A sprayer's liquid passes a cylindrical strainer that the user takes out and rinses. This part closes the strainer's port and holds the cartridge's outer end.

- Zero is the port's end face, outward positive.
- A flat rubber washer, squeezed to 1.7, seals on that face; it is 39.6 outside and 30 inside.
- A union nut holds the part. Its lip has a 30.6 hole and presses from 4.7 outward.
- The cartridge is 25 in diameter. It reaches out of the port to 10.5 and must be kept central and from sliding out.
- Pressure inside is 0.12 bar. The liquid is pesticide or fertiliser.
- 400 a year.

The part is a small cap with a flange. I mould it in polypropylene, which tolerates these liquids, with thin walls so that it doesn't sink or warp.

The flange is 37.5 mm across and 3 mm thick: one face seals on the washer, and the nut's lip presses the other. The neck starts at 30 mm, which clears the nut's hole by 0.3 mm all round, and tapers slightly to leave the mould.

Inside, a pocket of 25.5 mm narrows to 25.3 mm. It guides the 25 mm cartridge, and its floor at 10.5 mm stops it. The neck's wall is left about 2.2 mm thick and the end 2.5 mm. Pressure pushes on that end with only 0.012 × 503 = 6 N. Ribs 1.5 mm high, in rings and spokes, cover the outside of the end. The gate is at the flange's edge, away from the sealing face.

The part in OpenSCAD (millimetres):

```openscad
// Strainer plug.

$fn = 96;

UNION_WASHER = 1.7;
UNION_FLANGE = [37.5, 3];
UNION_NECK = 30;

UNION_SEAT = UNION_WASHER + UNION_FLANGE[1];
MESH_D = 25;
PLUG_H = 13;

flange = UNION_FLANGE[0] / 2;
neck = UNION_NECK / 2;
top = PLUG_H;
eps = 0.01;

module ring(outer, inner) {
    difference() {
        circle(outer);
        circle(inner);
    }
}

module body() {
    rotate_extrude()
        polygon([
            [MESH_D / 2 + 0.25, UNION_WASHER],
            [flange, UNION_WASHER],
            [flange, UNION_SEAT],
            [neck, UNION_SEAT],
            [neck - 0.2, top],
            [0, top],
            [0, top - 2.5],
            [MESH_D / 2 + 0.15, top - 2.5]
        ]);
}

module ribs() {
    ring(neck - 0.2, neck - 1.6);
    ring(7.5, 6.1);
    for (a = [0, 90])
        rotate(a)
            square([2 * neck - 2, 1.4], center = true);
    for (a = [45 : 90 : 315])
        rotate(a)
            translate([10.3, 0])
                square([7, 1.4], center = true);
}

union() {
    body();
    translate([0, 0, top - eps])
        linear_extrude(1.5 + eps)
            ribs();
}
```
